One sheet of a gimbal motor's stator is wanted. 68 make a stack 25 mm high, so we need 102,000 a year. All positions are from the motor's axis.

The stack slides over a 33.9 mm hub and is bonded there. A round keyway in the hub, radius 3.2 mm and centred 19.4 mm out, must set its angle. Outside it turn 28 magnets, whose flat faces pass 30.47 mm from the axis.

The sheet carries 24 coils of 90 turns of 0.3 mm wire, over a 0.2 mm insulating coat. Each coil's flux is about 91 µWb, changing at up to 35 Hz. Peak torque is 1.4 N m. The sheets must reach the winding bench as one aligned core. Our press gives 25 tonnes.

At this number a progressive die pays. I use M270-35A, 0.35 mm thick and insulated on both sides. About 940 mm of cut × 0.35 mm × 400 MPa is 13 t, before stripping force, so the press copes.

The 60 mm outside leaves a 0.47 mm air gap. Parallel teeth 2.2 mm wide carry the flux at about 1.75 T and leave the rest of the slot to copper. The yoke behind the slots is 1.5 mm, more than the half tooth of 1.1 mm that it must match. Each slot opens by 1.8 mm, or 1.4 mm after coating, which passes the wire.

The 34 mm bore has a round key of radius 3.1 mm, with 0.1 mm of play in the keyway. Six half-shears, 1 mm across and 0.2 mm high, lock each sheet to the next. They sit at the roots of every fourth tooth, where the iron is widest.

If every sheet had these pegs, each core would also lock to the one before it in the die. So the first sheet of each core, one in 68, has six 1 mm holes pierced right through at the same places instead. The next sheet's pegs grip in these holes and, at 0.2 mm high, stay within the 0.35 mm sheet. The die has counted punches for them, which cut on every 68th stroke only. Their 19 mm of cut add 0.3 t to that stroke, which the press has to spare.

The model builds both sheets: `first_lamination` is the pierced one, and `result` is the sheet that makes up the other 67.

The model, in FreeCAD:

```python
"""Lamination. One stator sheet; its key points to -Y."""

import math
import FreeCAD as App
import Part
from FreeCAD import Vector

SLOTS, STATOR_D, STATOR_BORE = 24, 60, 34
SHEET = 0.35
LOCKS, LOCK_CIRCLE, LOCK_D, LOCK_H = 6, 37.2, 1, 0.2                   # half-shears that lock the sheets together in the die
TOOTH_W, SLOT_ROOT, SLOT_TOP, SLOT_NECK, SLOT_OPENING = 2.2, 18.5, 29, 29.5, 1.8
TIP_R = 0.2
KEYWAY_R, KEYWAY_DEPTH, KEY_PLAY = 3.2, 0.8, 0.1                       # a round key clocks the stator on the hub
KEYWAY_Y = KEYWAY_DEPTH - STATOR_BORE / 2 - KEYWAY_R
TOOTH_ANGLE = 360 / SLOTS
FLANK = math.radians(TOOTH_ANGLE / 2)                                  # the teeth are parallel, so a slot's flanks lean
SLOT_APEX = TOOTH_W / 2 / math.sin(FLANK)
ROOT_R = (SLOT_ROOT - SLOT_APEX) / (1 / math.sin(FLANK) - 1)           # the root is one full round
ORIGIN, Z = Vector(0, 0, 0), Vector(0, 0, 1)


def slot_corners():
    """A stator slot about +x, as (x, y, corner radius)."""
    opening = SLOT_OPENING / 2
    side = [(SLOT_TOP, (SLOT_TOP - SLOT_APEX) * math.tan(FLANK), TIP_R), (SLOT_NECK, opening, TIP_R), (STATOR_D / 2 + 1, opening, 0)]
    return [(SLOT_APEX, 0, ROOT_R), *((x, -y, r) for x, y, r in side), *side[::-1]]


def rounded_face(corners):
    """A face in XY from (x, y, corner radius)."""
    points = [Vector(x, y, 0) for x, y, _ in corners]
    bends = []                                      # the points of each corner's arc, or the sharp corner alone
    for i, (_, _, radius) in enumerate(corners):
        corner = points[i]
        if not radius:
            bends.append([corner])
            continue
        back = (points[i - 1] - corner).normalize()
        ahead = (points[(i + 1) % len(points)] - corner).normalize()
        half = back.getAngle(ahead) / 2
        start = corner + back * (radius / math.tan(half))
        middle = corner + (back + ahead).normalize() * (radius / math.sin(half) - radius)
        end = corner + ahead * (radius / math.tan(half))
        bends.append([start, middle, end])
    edges = []
    for i, bend in enumerate(bends):
        edges.append(Part.LineSegment(bends[i - 1][-1], bend[0]).toShape())
        if len(bend) == 3:
            edges.append(Part.Arc(*bend).toShape())
    return Part.Face(Part.Wire(edges))


def polar(shape, count, start=0):
    return [shape.rotated(ORIGIN, Z, start + i * 360 / count) for i in range(count)]


# the seams of the round faces lie in a slot and under the key
disc = Part.makeCylinder(STATOR_D / 2, SHEET).rotated(ORIGIN, Z, TOOTH_ANGLE / 2)
bore = Part.makeCylinder(STATOR_BORE / 2, SHEET).rotated(ORIGIN, Z, -90)
key = Part.makeCylinder(KEYWAY_R - KEY_PLAY, SHEET, Vector(0, KEYWAY_Y, 0))
slot = rounded_face(slot_corners()).extrude(Vector(0, 0, SHEET))
blank = disc.cut(bore.cut(key)).cut(polar(slot, SLOTS, TOOTH_ANGLE / 2))

# a peg above and a pit below, at the root of every fourth tooth
peg = Part.makeCylinder(LOCK_D / 2, SHEET, Vector(LOCK_CIRCLE / 2, 0, LOCK_H))
pit = Part.makeCylinder(LOCK_D / 2, LOCK_H, Vector(LOCK_CIRCLE / 2, 0, 0))
lamination = blank.fuse(polar(peg, LOCKS)).cut(polar(pit, LOCKS))

result = lamination
Part.show(result)
```
